Inside a drone's hub, this tray carries the battery and flight electronics. Origin: where the hub's axis meets its underside; x points to the nose.

- Support: M3 threaded spacers at (39, 0), (-39, 0) and (19.5, -33.8).
- Battery: up to 140 x 30 x 44 mm, on edge, soft, 340 g. It slides in from the nose until its rear end is at x -67.5. The lid is at z 47.9. Openings at nose and tail are 31.6 mm wide near x ±61.
- A 10 mm strap hooks on at the nose and pulls with 40 N. A film, 94 x 12 x 0.5 mm, lies under the battery.
- Flight controller: four M2 rubber posts on a 20 mm square about (-2, -30); air must reach its underside.
- Below: six speed controllers, up to z -1, and their cable ties, up to z -0.2. One lies under the flight controller, at x ±6.5 and y -22.5 to -49.5, and needs air from above.
- Receiver: 18 x 11 mm at (23, -23.5).
- Two 3 mm aerials start at 46 mm radius, z 7, at 120° and 300°, and rise outward at 35°. One lead crosses under the battery.

Hard landings reach 20 g. 20 a year.

Height is short: the lid leaves 47.9 mm and the battery needs 44. A 3 mm floor keeps 0.9 mm spare. Two ribs, 7 mm above the floor and 31 mm apart, guide the battery and stiffen the floor.

It is printed floor down in PETG, so floor and ribs bend along their layers. The rear stop is 4 mm thick and 10 mm high. At 20 g it takes 67 N, and with the force at half height its root sees 67 x 5/72 = 5 MPa across the layers, which is low.

The nose is ramped by 2 mm over 8 mm to lead the battery in, and ends in a bar for the strap. The two screws under the battery are countersunk below a 0.6 mm recess for the film, so no screw head touches it.

A wing on one side carries the receiver and four bosses with M2 inserts, and a 13 x 18 mm opening lets air reach the flight controller and the speed controller below it. Two lugs hold the aerials, and a groove takes the lead across.

CAD program (CadQuery, mm):

```python
"""Battery tray."""

import math

import cadquery as cq

M3_CLEAR = 3.4
M3_HEAD = 6.72
TRAY_SINK = 0.1
M2_INSERT = 3
POST_AT = 39
SEAT_PLAY = 0.3
BOND_LINE = 0.1
TRAY_POSTS = [(POST_AT * math.cos(math.radians(a)), POST_AT * math.sin(math.radians(a))) for a in (0, 180, 300)]
PACK_L = 135
PACK_W = 27
TRAY_T = 3
TRAY_NOSE, RAMP_L, RAMP_H = 62, 8, 2
LINER_L = 94
LINER_W = 12
LINER_CORNER = 3
LINER_SINK = 0.6
RIB_Y, RIB_L, RIB_T, RIB_H, STOP_T, STOP_H = 15.5, 112, 2, 7, 4, 10
WING_VENT, VENT_CORNER, WING_RIM = (13, 18), 3, 6.5
STRAP_WAY = 10.4
TRAY_BAR = (57, TRAY_NOSE)
BAR_T = 1.5
BAR_SLOT = (1.5, 2.5)
FC_AT = (-2, -30)
FC_HOLES = 20
FC_BOSS_D = 6.4
FC_BOSS_H = 2
FC_POSTS = [(FC_AT[0] + x * FC_HOLES / 2, FC_AT[1] + y * FC_HOLES / 2) for x in (-1, 1) for y in (-1, 1)]
RX_AT = (23, -23.5)
RX_L = 18
RX_W = 11
AERIAL_ANGLES = (120, 300)
AERIAL_AT = 46
AERIAL_LIFT = 4
AERIAL_RISE = 35
AERIAL_D = 3
LUG_W = 7
LUG_L = 8
COAX_WAY = 3
COAX_SINK = 1.8
UP = (True, True, False)
OUTWARD = (False, True, False)

wing_in, wing_out = FC_POSTS[0][0] - FC_BOSS_D / 2, FC_POSTS[0][1] - FC_BOSS_D / 2
tail = -PACK_L / 2 - STOP_T

tray = cq.Workplane("XY").box(RIB_L, 2 * (RIB_Y + RIB_T), TRAY_T, centered=UP)
tray = tray.union(cq.Workplane("XY", origin=(tail, 0, 0)).box(TRAY_NOSE - tail, PACK_W, TRAY_T, centered=OUTWARD))

# Wing for the flight controller and the receiver
wing = (
    cq.Workplane("XY", origin=(wing_in, wing_out, 0))
    .box(TRAY_POSTS[2][0] + WING_RIM - wing_in, -wing_out, TRAY_T, centered=False)
    .edges("|Z")
    .fillet(FC_BOSS_D / 2)
)
receiver = (
    cq.Workplane("XY", origin=(RX_AT[0], RX_AT[1] - RX_W / 2, 0))
    .box(RX_L, 2 * RX_W, TRAY_T, centered=(True, False, False))
    .edges("|Z")
    .fillet(1)
)
# air for the flight controller above and the speed controller below
vent = (
    cq.Workplane("XY", origin=(FC_AT[0], FC_AT[1], 0))
    .box(*WING_VENT, TRAY_T, centered=UP)
    .edges("|Z")
    .fillet(VENT_CORNER)
)
tray = tray.union(wing).union(receiver).cut(vent)

# Ribs guide the pack to the rear opening, and stiffen the floor; the sides of both openings keep it upright
rib_top = RIB_L / 2 - (TRAY_T + RIB_H)
rib = (
    cq.Workplane("XZ")
    .workplane(offset=RIB_Y)
    .polyline([(-RIB_L / 2, 0), (RIB_L / 2, 0), (rib_top, TRAY_T + RIB_H), (-rib_top, TRAY_T + RIB_H)])
    .close()
    .extrude(RIB_T)
)
tray = tray.union(rib).union(rib.mirror("XZ"))
tray = tray.union(cq.Workplane("XY", origin=(tail, 0, 0)).box(STOP_T, PACK_W, TRAY_T + STOP_H, centered=OUTWARD))

# Ramp at the nose, and the bar for the strap's eye
ramp = (
    cq.Workplane("XZ")
    .polyline([(TRAY_NOSE - RAMP_L, TRAY_T), (TRAY_NOSE, TRAY_T - RAMP_H), (TRAY_NOSE, TRAY_T)])
    .close()
    .extrude(RIB_Y, both=True)
)
tray = (
    tray.cut(ramp)
    .cut(
        cq.Workplane("XY", origin=(TRAY_BAR[0] - BAR_SLOT[1], 0, 0))
        .box(BAR_SLOT[1], STRAP_WAY, TRAY_T, centered=OUTWARD)
    )
    .cut(cq.Workplane("XY", origin=(TRAY_BAR[0], 0, BAR_T)).box(RAMP_L, STRAP_WAY, TRAY_T, centered=OUTWARD))
)

# Lugs for the aerials, and a way under the pack for the far one's lead
aerial = (
    cq.Workplane("XY", origin=(AERIAL_AT, 0, TRAY_T + AERIAL_LIFT))
    .transformed(rotate=(0, 90 - AERIAL_RISE, 0))
    .workplane(offset=-AERIAL_D / 2)
    .circle(AERIAL_D / 2 + BOND_LINE)
    .extrude(2 * LUG_L)
)
lug = (
    cq.Workplane("XY")
    .box(AERIAL_AT + LUG_L, LUG_W, TRAY_T, centered=OUTWARD)
    .union(
        cq.Workplane("XY", origin=(AERIAL_AT, 0, 0))
        .box(LUG_L, LUG_W, TRAY_T + AERIAL_LIFT + LUG_L + 2, centered=OUTWARD)
    )
    .cut(aerial)
)
for a in AERIAL_ANGLES:
    tray = tray.union(lug.rotate((0, 0, 0), (0, 0, 1), a))
tray = tray.cut(
    cq.Workplane("XY", origin=(FC_AT[0], 0, TRAY_T - COAX_SINK))
    .box(COAX_WAY, -2 * FC_AT[1], COAX_WAY, centered=UP)
)

liner = (
    cq.Workplane("XY", origin=(0, 0, TRAY_T - LINER_SINK))
    .box(LINER_L + 2 * SEAT_PLAY, LINER_W + 2 * SEAT_PLAY, LINER_SINK, centered=UP)
    .edges("|Z")
    .fillet(LINER_CORNER)
)
tray = tray.cut(liner)

tray = (
    tray.copyWorkplane(cq.Workplane("XY", origin=(0, 0, TRAY_T + FC_BOSS_H)))
    .pushPoints(FC_POSTS)
    .circle(FC_BOSS_D / 2)
    .extrude(-(TRAY_T + FC_BOSS_H))
    .pushPoints(FC_POSTS)
    .hole(M2_INSERT)
)

# Screw heads sit below the liner's floor
tray = (
    tray.copyWorkplane(cq.Workplane("XY", origin=(0, 0, TRAY_T - LINER_SINK)))
    .pushPoints(TRAY_POSTS)
    .circle(M3_HEAD / 2 + TRAY_SINK)
    .cutBlind(TRAY_T)
    .pushPoints(TRAY_POSTS)
    .cskHole(M3_CLEAR, M3_HEAD + 2 * TRAY_SINK, 90)
)

result = tray
```
